Please design the uprights between the two top plates of a delivery robot's frame. Four stand beside the goods compartment, at 126 mm to each side of the middle, in two rows 85 mm apart. The plates are 3 mm steel, face to face 340 mm apart, each with a 6.6 mm hole on the post's centre line. Both plates must be removable.

The head above is light. What counts is a push: about 100 N sideways at the top, shared by the four, is more than the robot takes before it tips. The plates carry door bearings, so they mustn't shift by more than half a millimetre. Indoor use; 12,000 a year.

Each post takes 25 N sideways and is held square at both ends, so it bends by 25 × 340 / 2 = 4.3 N m at most. Strength is no issue, and stock material will do.

I choose 20 × 20 mm slotted aluminium profile, sawn to 340 mm. Its second moment is about 7,900 mm⁴, so the stress is 5 MPa and the head moves by 25 × 340³ / (12 × 69,000 × 7,900) = 0.15 mm. The broad square ends seat flat on the plates, which that sum relies on.

The profile's 5 mm centre bore is already the core size for M6. It only needs tapping, 15 mm deep at each end, and one screw through each plate holds the post. At 12,000 a year, saving the drilling pays more than saving metal would.

The model, in CadQuery:

```python
"""Upper post."""

import cadquery as cq

PLATE_T = 3
CARGO_Z = 369
HEAD_Z = 712
CARGO_TOP = CARGO_Z + PLATE_T

END_THREAD = 15
POST_SIDE = [(10, -10), (10, -3.1), (8.2, -3.1), (8.2, -5.5), (7, -5.5), (4.6, -3.1), (4.6, 3.1), (7, 5.5), (8.2, 5.5), (8.2, 3.1), (10, 3.1)]
POST_SECTION = [(c * x - s * y, s * x + c * y) for c, s in ((1, 0), (0, 1), (-1, 0), (0, -1)) for x, y in POST_SIDE]  # 20 x 20, slot 6
UPPER_POST_L = HEAD_Z - CARGO_TOP
length = UPPER_POST_L

profile = (
    cq.Workplane("XY")
    .polyline(POST_SECTION)
    .close()
    .moveTo(0, 0)
    .circle(2.5)
    .extrude(length)
    .faces(">Z")
    .workplane(origin=(0, 0, length))
    .hole(6, END_THREAD)
    .faces("<Z")
    .workplane(origin=(0, 0, 0))
    .hole(6, END_THREAD)
)

result = profile
```
